- Fixed rear axle of a ride-on toy. Two driven wheels turn on it.
- Datum: the axle's middle; x runs along it.
- Frame: two rails with 12.3 mm bores, x = ±92 to ±112.
- Drive gears turn on it in 12.3 mm bores, x = ±178 to ±214.
- Wheel bushes of 12.2 mm bore sit at x = ±214 to ±249, each followed by a loose washer 2.5 mm thick.
- Wheel caps leave room out to x = ±264.
- Load: 204 N up at each wheel, at x = ±229.5, with a child standing still. Allow double for jumping.
- The wheels must come off for service, and the axle must push in from one side.
- Dry rooms and patios, greased plain bearings.
- One per toy: 20,000 a year.

The bores call for a 12 mm bar. Its overhang from rail to wheel is 117.5 mm, so the bending stress is 204 × 117.5/170 = 141 MPa, and 282 MPa when a child jumps. Hot-rolled mild steel, at 235 MPa, would yield at that. Bright-drawn C45, at about 500 MPa, does not, and it comes with a surface fit for plain bearings. Zinc plating guards it against damp air.

The bar is 512 mm long. Turning is limited to the ends: facing, a 0.8 mm chamfer that leads it through the bores, and one groove each.

The groove is 9 mm in diameter and 1.2 mm wide and starts at x = 251.8 mm, which leaves the washer 0.3 mm of play. A standard size 9 clip snaps in, so a wheel comes off without a thread. The groove lies outside the wheel load, so it does not weaken the bent length.

The model, in FreeCAD:

```python
"""Axle, drawn about its middle and along z: the brief's x is z here."""

import FreeCAD as App
import Part
from FreeCAD import Vector

SIDES = (1, -1)
AXLE_D = 12
AXLE_HALF = 256
WHEEL_X = 210
WEB_Z = 37
BUSH_FLANGE_T = 2
WASHER_T = 2.5  # ISO 7089 M12
CLIP_X = WHEEL_X + WEB_Z + BUSH_FLANGE_T + WASHER_T + 0.3
CLIP_GROOVE = 9
CLIP_GROOVE_W = 1.2


def spun(profile):
    """A polygon of (radius, z), revolved about z."""
    points = [Vector(r, 0, z) for r, z in profile]
    face = Part.Face(Part.makePolygon(points + points[:1]))
    return face.revolve(Vector(0, 0, 0), Vector(0, 0, 1), 360)


AXLE_CHAMFER = 0.8

axle = Part.makeCylinder(AXLE_D / 2, 2 * AXLE_HALF, Vector(0, 0, -AXLE_HALF))
axle = axle.makeChamfer(AXLE_CHAMFER, [e for e in axle.Edges if isinstance(e.Curve, Part.Circle)])
for side in SIDES:
    start, end = sorted((side * CLIP_X, side * (CLIP_X + CLIP_GROOVE_W)))
    axle = axle.cut(spun([(CLIP_GROOVE / 2, start), (AXLE_D, start), (AXLE_D, end), (CLIP_GROOVE / 2, end)]))

result = axle
Part.show(result)
```
